Design the hood through which an encoder's cable leaves the top of a motor. It must press down a rubber seal and take any pull, push or twist on the cable. Origin: middle of the hood's rear edge, on the metal seat; x forward, y across.

- Seat: flat to x = 18.8 mm and 24.6 wide. Height at most 20.
- Seal: 1 mm thick, to be squeezed to 0.8. Its grommet, 8.2 wide, surrounds the 6 mm cable.
- The cable leaves over the corner at (15.25, 8.75), heading 45°, its axis 7.6 high.
- A brass ferrule, 7.6 square with its four edges along the cable rounded to 1.2, and 3 long, is crimped on the cable, starting 4.8 behind the exit.
- Plug at (4.8, -1.7), 7 wide, 1 proud of the seat; its wires bend up to the cable.
- M2.5 × 16 pan-head screws, each sealed by an O-ring under its head, at (3.5, 7.5) and (11.6, -7.5); they need over 4 mm of thread in the metal.
- IP65, oil mist; 30,000 a year.

The cable's exit decides the plan: a box 18.5 × 24 mm whose front corners are cut by 6.5 mm, so the cable passes square through a flat wall. PBT-GF30 resists oil and stays stiff when warm. The hood is 14.5 mm high with 1.6 mm walls.

The arch in the wall is 7.8 mm wide, so it presses the grommet 0.2 mm on each side. It leans 3° where the mould halves shut.

Behind it a solid block hangs from the roof, with a pocket for the square ferrule between two 1.2 mm ribs. With 0.1 mm of play at its sides and ends, the ferrule can hardly slide or turn, which spares the plug. The pocket is open below, so the hood simply drops over the finished cable.

The screw heads sit in notches at 11.5 mm, below the roof, which leaves 4.5 mm of screw for the metal. Posts under them end in 4.4 mm feet that pass through the seal and stop on the seat, so tightening can't crush the rubber.

The part in CadQuery (millimetres):

```python
"""Encoder outlet."""

from math import cos, radians, sin, sqrt, tan
import cadquery as cq

DRAFT = 1
PIN_DRAFT = 1.5
SHUT_OFF = 3  # draft of the openings in side walls, along whose edges the halves of a mould shut on each other
CLEAR = {2.5: 2.9, 3: 3.4, 4: 4.5}
SHELL = 1.6
SHELL_R = 0.5
SEAL_GAP = 0.8
SQUEEZE = 0.2
SCREW_OFFSET, SCREW_BOSS, SCREW_NOTCH = 7.5, 5.4, 5.8
POST_FOOT = 4.4  # leaves a band of seal outside each screw
OUTLET_R = 0.6
GROMMET_WALL, GROMMET_L = 1.1, 3.5
SMALL_OUTLET_L = 18.5
SMALL_OUTLET_W = 24
SMALL_OUTLET_H = 14.5
SMALL_OUTLET_CUT = 6.5
SMALL_NOTCH_FLOOR = 11.5
SMALL_SCREWS = ((3.5, SCREW_OFFSET), (11.6, -SCREW_OFFSET))
ENCODER_CABLE, ENCODER_CABLE_H = 6, 7.6
FERRULE_WALL = 0.8
FERRULE_R = 1.2
FERRULE_PLAY = 0.1
ENCODER_FERRULE_L = 3
ANCHOR_T = 1.2
FERRULE_AT = GROMMET_L + ANCHOR_T + FERRULE_PLAY


def lean(depth, angle):
    return depth * tan(radians(angle))


def polar(radius, angle):
    return radius * cos(radians(angle)), radius * sin(radians(angle))


def cored_holes(centres, d, start):
    """Core pins that are d across at start and widen toward z = 0."""
    pins = cq.Workplane()
    for x, y in centres:
        pin = cq.Solid.makeCone(d / 2 + lean(start, PIN_DRAFT), d / 2, start, cq.Vector(x, y, 0))
        pins = pins.add(pin)
    return pins.combine()


SMALL_MOUTH = cq.Plane(
    origin=(SMALL_OUTLET_L - SMALL_OUTLET_CUT / 2, (SMALL_OUTLET_W - SMALL_OUTLET_CUT) / 2, 0),
    xDir=(-1, 1, 0),
    normal=(1, 1, 0),
)


def arch(d, height, mouth, depth):
    """An upright slot, round on top about height, that runs inward from the mouth."""
    x, rise = polar(d / 2, SHUT_OFF)
    foot = x + lean(height + rise, SHUT_OFF)
    return (
        cq.Workplane(mouth)
        .moveTo(-foot, 0)
        .lineTo(foot, 0)
        .lineTo(x, height + rise)
        .threePointArc((0, height + d / 2), (-x, height + rise))
        .close()
        .extrude(-depth)
    )


def screw_posts(centres, floor):
    """Posts that press on the seal, with feet that pass through it and stop on the metal."""
    posts = cq.Workplane().pushPoints(centres).circle(POST_FOOT / 2).extrude(SEAL_GAP)
    for x, y in centres:
        post = cq.Solid.makeCone(SCREW_BOSS / 2 - 0.15, SCREW_BOSS / 2, floor - 1 - SEAL_GAP, cq.Vector(x, y, SEAL_GAP))
        posts = posts.union(cq.Workplane(obj=post))
    return posts


def anchor_length(ferrule_l):
    return FERRULE_AT + ferrule_l + FERRULE_PLAY + ANCHOR_T


def anchor_block(cable, ferrule_l, mouth, roof):
    """Hangs from the roof behind the mouth; grommet, ferrule and sheath lie in it."""
    width = cable + 2 * (FERRULE_WALL + FERRULE_PLAY + ANCHOR_T + lean(roof, 2 * DRAFT))
    length = anchor_length(ferrule_l) + lean(roof, DRAFT / 2)
    return (
        cq.Workplane(cq.Plane(mouth.toWorldCoords((0, roof, 0)), mouth.zDir, (0, 0, 1)))
        .center(-length / 2, 0)
        .rect(length, width)
        .extrude(SEAL_GAP - roof, taper=DRAFT / 2)
    )


def anchor_pocket(mouth, start, end, width, top):
    """An upright pocket from start to end behind the mouth, open toward the motor."""
    spread = 2 * lean(top, DRAFT / 2)
    return (
        cq.Workplane(cq.Plane(mouth.origin, mouth.zDir, (0, 0, 1)))
        .center(-(start + end) / 2, 0)
        .rect(end - start + spread, width + spread)
        .extrude(top, taper=DRAFT / 2)
        .faces(">Z")
        .edges(cq.selectors.ParallelDirSelector(mouth.zDir))
        .fillet(FERRULE_R)
    )


def anchor_rooms(cable, height, ferrule_l, mouth):
    """The grommet's arch with room behind it to bulge, the sheath's arch, and the ferrule's pocket between two ribs."""
    grommet, side = cable + 2 * GROMMET_WALL, cable + 2 * (FERRULE_WALL + FERRULE_PLAY)
    return (
        arch(cable + 2 * (GROMMET_WALL - SQUEEZE), height, mouth, GROMMET_L)
        .union(arch(cable + FERRULE_PLAY, height, mouth, anchor_length(ferrule_l) + FERRULE_PLAY))
        .union(anchor_pocket(mouth, SHELL + 0.3, GROMMET_L, grommet + 2 * SQUEEZE, height + grommet / 2))
        .union(anchor_pocket(mouth, FERRULE_AT - FERRULE_PLAY, FERRULE_AT + ferrule_l + FERRULE_PLAY, side, height + side / 2))
    )


def small_body(inset, top, radius):
    """The encoder outlet's drafted body, rounded on top; x = 0 is its rear face."""
    y, front, cut = SMALL_OUTLET_W / 2 - inset, SMALL_OUTLET_L - inset, SMALL_OUTLET_CUT - inset * (2 - sqrt(2))
    corners = [(inset, -y), (front - cut, -y), (front, cut - y), (front, y - cut), (front - cut, y), (inset, y)]
    plan = cq.Sketch().polygon(corners + corners[:1]).vertices().fillet(1)
    return (
        cq.Workplane(origin=(0, 0, SEAL_GAP))
        .placeSketch(plan)
        .extrude(top - SEAL_GAP, taper=DRAFT)
        .faces(">Z")
        .edges()
        .fillet(radius)
    )


def small_notches(inset, floor):
    """Notches for the screw heads, from the top down to floor."""
    radius = SCREW_NOTCH / 2 + inset
    depth = SMALL_OUTLET_H - floor
    (x1, y1), (x2, y2) = SMALL_SCREWS
    dx, dy = polar(2 * radius, -55)
    corner = (
        cq.Workplane(origin=(x1 - 1.5 * radius, y1 + 1.5 * radius, SMALL_OUTLET_H))
        .placeSketch(cq.Sketch().rect(5 * radius, 5 * radius).vertices().fillet(radius))
        .extrude(-depth, taper=2)
    )
    side = (
        cq.Workplane(origin=(x2 + dx, y2 + dy, SMALL_OUTLET_H))
        .slot2D(6 * radius, 2 * radius, -55)
        .extrude(-depth, taper=2)
    )
    return corner.union(side)


# The room under the moulded roof
room = (
    small_body(SHELL, SMALL_OUTLET_H - SHELL, SHELL_R)
    .cut(small_notches(1.2, SMALL_NOTCH_FLOOR - SHELL))
    .cut(anchor_block(ENCODER_CABLE, ENCODER_FERRULE_L, SMALL_MOUTH, SMALL_OUTLET_H))
)

outlet = (
    small_body(0, SMALL_OUTLET_H, OUTLET_R)
    .cut(small_notches(0, SMALL_NOTCH_FLOOR))
    .cut(room)
    .union(screw_posts(SMALL_SCREWS, SMALL_NOTCH_FLOOR))
    .cut(cored_holes(SMALL_SCREWS, CLEAR[2.5] - 0.2, SMALL_NOTCH_FLOOR))
    .cut(anchor_rooms(ENCODER_CABLE, ENCODER_CABLE_H, ENCODER_FERRULE_L, SMALL_MOUTH))
)

result = outlet
```
